A vacuum lifter grips glass with six of these pads, 1,200 a year, each of which must seal on at least 220 mm of diameter and pull with about 2.8 kN at 70 kPa without marking the sheet. Measured from the glass as the pad first touches it, an aluminium insert 174 mm across lies from 21 to 31 mm and stays bonded in the pad; it has eight 10 mm holes on a 154 mm circle and a 16 mm hole 48 mm off centre for the vacuum. A flat metal disc, 155 mm across, is then screwed against the insert's back and must seal round that hole, while an upright sheet drags each pad sideways in dusty, sometimes oily air.

Nitrile stands oil, and at 1,200 a year a mould pays. The pad is pressed and vulcanised straight onto the insert. Rubber also fills the eight holes and joins a lip behind the insert, so sideways drag does not rest on the bond alone.

The sealing lip is 256 mm across and thins to 3 mm, so it bends to the glass and still seals on about 225 mm when flat. Behind it, three ring ribs bear the pull. Their tips lie 7 mm back, so the lip seals first. They offer roughly 4,000 mm², which keeps the pressure on the glass near 0.7 MPa.

A cross of channels cuts the ribs so that vacuum reaches the whole pad. Through the 16 mm hole runs a rubber collar with a 6 mm bore. It stands 1.5 mm proud, and the disc squeezes it into a seal.

The part in CadQuery (millimetres):

```python
"""Cup pad."""

import cadquery as cq

CUP_D = 256
CUP_SHOULDER = 214
CUP_STEP = 182
INSERT_D, INSERT_T, INSERT_BACK, INSERT_PORT = 174, 10, 31, 16
KEY_D, KEY_PCD, KEYS = 10, 154, 8  # holes in the insert, through which the rubber joins its back lip
PAD_FACE, PAD_RIBS, PAD_RIB_H, PAD_PORT, COLLAR_SQUEEZE = 14, (24, 66, 90), 7, 6, 1.5
DISC_D = 155
DISC_PORT = 48


def outline(points):
    """A sketch through points (u, v) or (u, v, corner radius)."""
    sketch = cq.Sketch().face(cq.Wire.makePolygon([cq.Vector(p[0], p[1], 0) for p in points], close=True))
    for u, v, r in (p for p in points if len(p) == 3):
        sketch = sketch.vertices(cq.selectors.NearestToPointSelector((u, v, 0))).fillet(r).reset()
    return sketch


INSERT_Z = INSERT_BACK - INSERT_T


def pad_back():
    """The pad's outside from its lip to the disc's rim, (radius, z)."""
    lip, shoulder, step, rim = CUP_D / 2, CUP_SHOULDER / 2, CUP_STEP / 2, DISC_D / 2 + 0.5
    return [(lip, 0), (lip - 0.3, 2.5), (shoulder + 1.5, 18, 3), (shoulder, 25, 2), (step + 1, 27, 1),
            (step, INSERT_BACK + 2, 2), (rim + 0.3, INSERT_BACK + 2), (rim, INSERT_BACK)]


def pad_front():
    """The pad's hollow side from its middle to the lip, with the ribs that bear on the glass."""
    ribs = [p for r in PAD_RIBS for p in ((r - 4, PAD_FACE), (r - 2, PAD_FACE - PAD_RIB_H), (r + 2, PAD_FACE - PAD_RIB_H), (r + 4, PAD_FACE))]
    return [(0, PAD_FACE), *ribs, (CUP_SHOULDER / 2 - 5, PAD_FACE, 6), (CUP_D / 2 - 3, 0)]


def pad_channels():
    """Radial gaps in the ribs, which let the vacuum spread under the whole pad."""
    gap = [(-5, PAD_FACE - PAD_RIB_H - 1), (5, PAD_FACE - PAD_RIB_H - 1), (3.5, PAD_FACE), (-3.5, PAD_FACE)]
    channel = cq.Workplane("XZ").polyline(gap).close().extrude(max(PAD_RIBS) + 6, both=True)
    return channel.union(channel.rotate((0, 0, 0), (0, 0, 1), 90))


profile = outline([*pad_front(), *pad_back(), (INSERT_D / 2, INSERT_BACK), (INSERT_D / 2, INSERT_Z), (0, INSERT_Z)])
keys = (
    cq.Workplane("XY", origin=(0, 0, INSERT_Z))
    .polarArray(KEY_PCD / 2, 180 / KEYS, 360, KEYS)
    .circle(KEY_D / 2)
    .extrude(INSERT_T)
)
# the collar that seals the port against the disc
collar = cq.Workplane("XY", origin=(0, DISC_PORT, INSERT_Z)).circle(INSERT_PORT / 2).extrude(INSERT_T + COLLAR_SQUEEZE)
port = cq.Workplane("XY", origin=(0, DISC_PORT, 0)).circle(PAD_PORT / 2).extrude(2 * INSERT_BACK)

result = (
    cq.Workplane("XZ")
    .placeSketch(profile)
    .revolve(360, (0, 0, 0), (0, 1, 0))
    .cut(pad_channels())
    .union(keys)
    .union(collar)
    .cut(port)
)
```
